Front of a circuit breaker, reaching through a cubicle door and keeping fingers off 230 V parts. Datum: centre of the door's 294 × 262 mm cut-out; depths forward from the frame.

- Fixing posts: M5 threads, 50 forward, at x ±141.5, z 138 and x ±131, z −137.
- Buttons, 25 mm square: x −25 and 27, z 43. Indicators show below them at z 0.5.
- Handle: 20.5 wide at x 64.25, z −113 to 97; swings forward 55°.
- Behind the handle's slot, 65 forward, the mechanism's steel shield spans x 51.5 to 79.5, z 7 to 104. It keeps fingers from the live coils and relay while the handle is forward.
- Trip unit: 81 × 243 face, 107 forward, centred x −95.5, z −1. Its clear door hinges at x −134.25, 114.5 forward, and latches at z −7; 15 N opens it.
- A shaft bearing, 48 high and 31 deep, crosses the left edge at z 39.
- Control wires enter over the top, x −110 to 115.
- Flame-retardant; 40 °C air outside.
- 3,000 a year.

The cover has many openings, nearly all facing forwards, and carries little load. That suits injection moulding in flame-retardant PC-ABS, with the mould opening front to back.

- **Nose:** 289.6 × 258 mm at its root, which leaves 2.2 mm at each side of the cut-out and 2.0 mm above and below.
- **Walls:** 2.5 mm. Ribs stiffen the nose's face; being 1.4 mm thick limits their sink marks.
- **Handle:** a slot 25.5 mm wide and 42 mm deep gives 2.5 mm each side at the front. It is open behind the grip; with the handle forward, the mechanism's shield, 0.5 mm behind the slot, keeps fingers from live parts.
- **Buttons:** 26 mm windows, 0.5 mm clear all round, with bevelled rims.
- **Trip unit:** the 75 × 233.5 mm window hides the face's edges, except at the latch's notch.
- **Bearing and wires:** both notches are open to the rear, so the cover goes straight on from the front.
- **Door:** two knuckles stand on the nose. Their pin holes lie across the mould's opening and are drilled afterwards.

The part in build123d (millimetres):

```python
"""Front cover. The brief's datum lies at x 49.5, z 159; the frame's face is y = 57, and forward is -y."""

import cmath
import math
from build123d import *

def polar(radius, angle):
    return cmath.rect(radius, math.radians(angle))


def heading(p):
    return math.degrees(cmath.phase(p))


def asin(ratio):
    return math.degrees(math.asin(ratio))


def about(middle, half):
    return middle - half, middle + half


def row(count, pitch, middle=0):
    return [middle + (i - (count - 1) / 2) * pitch for i in range(count)]


SIDES = (-1, 1)
DRAFT, DEEP_DRAFT, COVE = 1, 0.6, 1  # cove: the radius of a moulding's inside corners
IN_PLASTIC = 0.05
CASE_BOTTOM = 10
CASE_FRONT = 57
COVER_X, COVER_HALF, COVER_WIDE, COVER_STEP, COVER_TOP, COVER_WALL = 49.5, 145, 155.5, 239, 327, 2.5
NOSE_Y, NOSE_Z, COVER_EDGE = -53, (30, 288), 0.8
COVER_LEFT, COVER_RIGHT = ((COVER_X + s * COVER_WIDE, COVER_X + s * COVER_HALF) for s in SIDES)
FLARE = CASE_FRONT * math.tan(math.radians(DRAFT))
COVER_SCREWS = [(COVER_X + s * half, z) for half, z in ((141.5, 297), (131, 22)) for s in SIDES]
SCREW_SEAT, SPACER_Y, COVER_RIB = 4.5, 7, (1.4, 5)
WIRE_NOTCH = (-62, 166, 7)  # left, right, front
SLOT_X, SLOT_Z, SLOT_BACK, SLOT_SILL = (101, 126.5), (34, 275), -11, 47.5
BUTTON_X = (24.5, 76.5)
BUTTON_Z = 202
BUTTON_W = 25
FLAG_Z = 159.5
TRIP_X = -46
DOOR_HALF = 42
DOOR_Y = -62
DOOR_HINGE = (-84.75, -57.5)
KNUCKLE_Z = ((37.4, 43), (269, 274.6))
DOOR_PIN = 2
WINDOW_X, WINDOW_Z = (-82, -7), (39, 272.5)
CATCH_X = TRIP_X + DOOR_HALF + 0.7
CATCH_Z = 152
CATCH_HALF = 5
CATCH_BARB = 0.6
POLE_SHAFT = complex(CASE_FRONT, 198)
CAP_T = 23
GRIP_FRONT = [-35 + 256j, -46.5 + 147j, -38.5 + 116j]
CUT = Mode.SUBTRACT


def uv(p):
    return (p.real, p.imag) if isinstance(p, (complex, int, float)) else tuple(p[:2])


def rect(u, v, radius=0):
    with BuildSketch(mode=Mode.PRIVATE) as sketch:
        with Locations((sum(u) / 2, sum(v) / 2)):
            Rectangle(abs(u[1] - u[0]), abs(v[1] - v[0]))
        if radius:
            fillet(sketch.vertices(), radius)
    return sketch.sketch


def panes(size, *spots, radius=0):
    with BuildSketch(mode=Mode.PRIVATE) as sketch:
        with Locations(*map(uv, spots or [0])):
            RectangleRounded(*size, radius) if radius else Rectangle(*size)
    return sketch.sketch


def discs(d, *spots):
    with BuildSketch(mode=Mode.PRIVATE) as sketch:
        with Locations(*map(uv, spots or [0])):
            Circle(d / 2)
    return sketch.sketch


def outline(*corners):
    """A polygon; a corner's third number is its radius."""
    points = [uv(c) for c in corners]
    clockwise = sum(a[0] * b[1] - b[0] * a[1] for a, b in zip(points, points[1:] + points[:1])) < 0
    with BuildSketch(mode=Mode.PRIVATE) as sketch:
        Polygon(*(points[::-1] if clockwise else points), align=None)
        for corner in corners:
            if isinstance(corner, tuple) and len(corner) == 3:
                fillet(sketch.vertices().sort_by_distance((*corner[:2], 0))[0], corner[2])
    return sketch.sketch


def arms(*chains):
    """Levers: each chain is a run of (centre, radius), joined by their tangents."""
    with BuildSketch(mode=Mode.PRIVATE) as sketch:
        for chain in chains:
            for (a, ra), (b, rb) in zip(chain, chain[1:]):
                way = polar(1, heading(b - a))
                left, right = (way * polar(1, s * (90 - asin((ra - rb) / abs(b - a)))) for s in (1, -1))
                with BuildLine():
                    Line(uv(a + ra * right), uv(b + rb * right))
                    ThreePointArc(uv(b + rb * right), uv(b + rb * way), uv(b + rb * left))
                    Line(uv(b + rb * left), uv(a + ra * left))
                    ThreePointArc(uv(a + ra * left), uv(a - ra * way), uv(a + ra * right))
                make_face()
    return sketch.sketch


def pad(sketch, axis, start, end, draft=0, mode=Mode.ADD, edge=0):
    """Extrudes a sketch along x (drawn in y, z), y (in x, z) or z (in x, y); draft narrows it towards the end, and edge rounds the end."""
    plane, sense = {"x": (Plane.YZ, 1), "y": (Plane.XZ, -1), "z": (Plane.XY, 1)}[axis]
    solid = extrude(sketch, abs(end - start), dir=(0, 0, 1), taper=draft, mode=Mode.PRIVATE)
    if edge:
        solid = Part([s.fillet(edge, s.edges().group_by(Axis.Z)[-1]) for s in solid.solids()])
    if sense * (end - start) < 0:
        solid = solid.mirror(Plane.XY)
    add([plane.offset(sense * start).location * s for s in solid.solids()], mode=mode)


def pocket(sketch, axis, start, end, draft=0, edge=0):
    pad(sketch, axis, start, end, draft, CUT, edge)


def cover_face(left, right, inset, radius=0):
    """The stepped face of a cover; left and right are (x above the step, x below it)."""
    top, bottom, step = COVER_TOP - inset, CASE_BOTTOM + inset, COVER_STEP + inset
    corners = [(left[1] + inset, bottom), (right[1] - inset, bottom), (right[1] - inset, step), (right[0] - inset, step),
               (right[0] - inset, top), (left[0] + inset, top), (left[0] + inset, step), (left[1] + inset, step)]
    return outline(*((*corner, radius) if radius else corner for corner in corners))


def cover_room(left):
    pocket(cover_face(left, COVER_RIGHT, COVER_WALL - FLARE, COVER_WALL), "y", CASE_FRONT, COVER_WALL, DRAFT, COVE)


def screw_cups(spots):
    pad(discs(16, *spots), "y", COVER_WALL, SPACER_Y, DRAFT)
    pocket(discs(12.5, *spots), "y", 0, SCREW_SEAT, DRAFT)
    pocket(discs(5.5, *spots), "y", 0, SPACER_Y)


def wire_notch(mode=CUT):
    """The wires of the terminal strip pass through the cover's top."""
    left, right, front = WIRE_NOTCH
    pad(outline((left, front), (right, front), (right + 1, CASE_FRONT), (left - 1, CASE_FRONT)), "z", COVER_TOP - COVER_WALL - 1, COVER_TOP + 2, mode=mode)


def shaft_notch(mode=CUT):
    """The pole shaft passes on to the neutral."""
    low, high = about(POLE_SHAFT.imag, 28)
    pad(outline((CASE_FRONT, low - 0.5), (CASE_FRONT - CAP_T - 10, low, 3), (CASE_FRONT - CAP_T - 10, high, 3), (CASE_FRONT, high + 0.5)), "x", *about(COVER_LEFT[1], 2 * COVER_WALL), mode=mode)


def cover_ribs(face, across, heights, upright=None):
    """. upright: x and the z range of a rib that crosses the level ones."""
    width, height = COVER_RIB
    ribs = sum((rect(across, about(z, width / 2)) for z in heights), rect(about(upright[0], width / 2), upright[1]) if upright else Sketch())
    pad(ribs, "y", face, face + height, DEEP_DRAFT)


inside = NOSE_Y + COVER_WALL
with BuildPart() as cover:
    pad(cover_face(COVER_LEFT, COVER_RIGHT, -FLARE), "y", CASE_FRONT, 0, DRAFT)
    pad(rect(about(COVER_X, COVER_HALF - 0.2), NOSE_Z, 2), "y", 0, NOSE_Y, DRAFT)
    fillet(cover.edges().group_by(Axis.Y)[0], COVER_EDGE)
    cover_room(COVER_LEFT)
    pocket(rect(about(COVER_X, COVER_HALF - 0.2 - COVER_WALL), (NOSE_Z[0] + COVER_WALL, NOSE_Z[1] - COVER_WALL), COVER_WALL), "y", COVER_WALL + COVE, inside, DRAFT, COVE)
    # The handle's slot, open behind the grip
    pad(rect((SLOT_X[0] - COVER_WALL, SLOT_X[1] + COVER_WALL), (NOSE_Z[0] + 1.5, SLOT_Z[1] + COVER_WALL)), "y", inside, SLOT_BACK + COVER_WALL, DEEP_DRAFT)
    pocket(rect(SLOT_X, SLOT_Z), "y", NOSE_Y, SLOT_BACK, DEEP_DRAFT)
    pocket(rect(SLOT_X, (SLOT_SILL, GRIP_FRONT[0].imag + 1.5)), "y", NOSE_Y, SLOT_BACK + COVER_WALL, DEEP_DRAFT)
    cover_ribs(inside, (0, SLOT_X[0] - 1), (60, 95, 240, 262), (0, (NOSE_Z[0] + 2, NOSE_Z[1] - 2)))
    cover_ribs(inside, (SLOT_X[1] + 1, COVER_RIGHT[1] - 2), row(5, 45, sum(NOSE_Z) / 2))
    # Windows with bevelled rims
    for z, height in ((BUTTON_Z, BUTTON_W + 1), (FLAG_Z, 12)):
        spots = [(x, z) for x in BUTTON_X]
        pocket(panes((BUTTON_W + 1, height), *spots), "y", NOSE_Y, inside)
        pocket(panes((BUTTON_W + 3.4, height + 2.4), *spots), "y", NOSE_Y, NOSE_Y + 1.2, 45)
    # The trip unit's window, with a notch whose edge leads the door's catch in
    pocket(rect(WINDOW_X, WINDOW_Z), "y", NOSE_Y, inside)
    pocket(outline((WINDOW_X[1], NOSE_Y), (CATCH_X + CATCH_BARB, NOSE_Y), (CATCH_X + 0.05, inside), (WINDOW_X[1], inside)), "z", *about(CATCH_Z, CATCH_HALF + 0.5))
    wire_notch()
    shaft_notch()
    # The door's knuckles
    for low, high in KNUCKLE_Z:
        with BuildPart(mode=Mode.PRIVATE) as knuckle:
            pad(arms([(complex(*DOOR_HINGE), 2.1), (complex(DOOR_HINGE[0], NOSE_Y), 2.3)]), "z", low, high)
            pad(rect(about(DOOR_HINGE[0], 4), (low, high)), "y", NOSE_Y, DOOR_Y, DEEP_DRAFT, Mode.INTERSECT)
        add(knuckle.part)
        pocket(discs(DOOR_PIN - IN_PLASTIC, DOOR_HINGE), "z", low, high)
    screw_cups(COVER_SCREWS)

result = cover.part
```
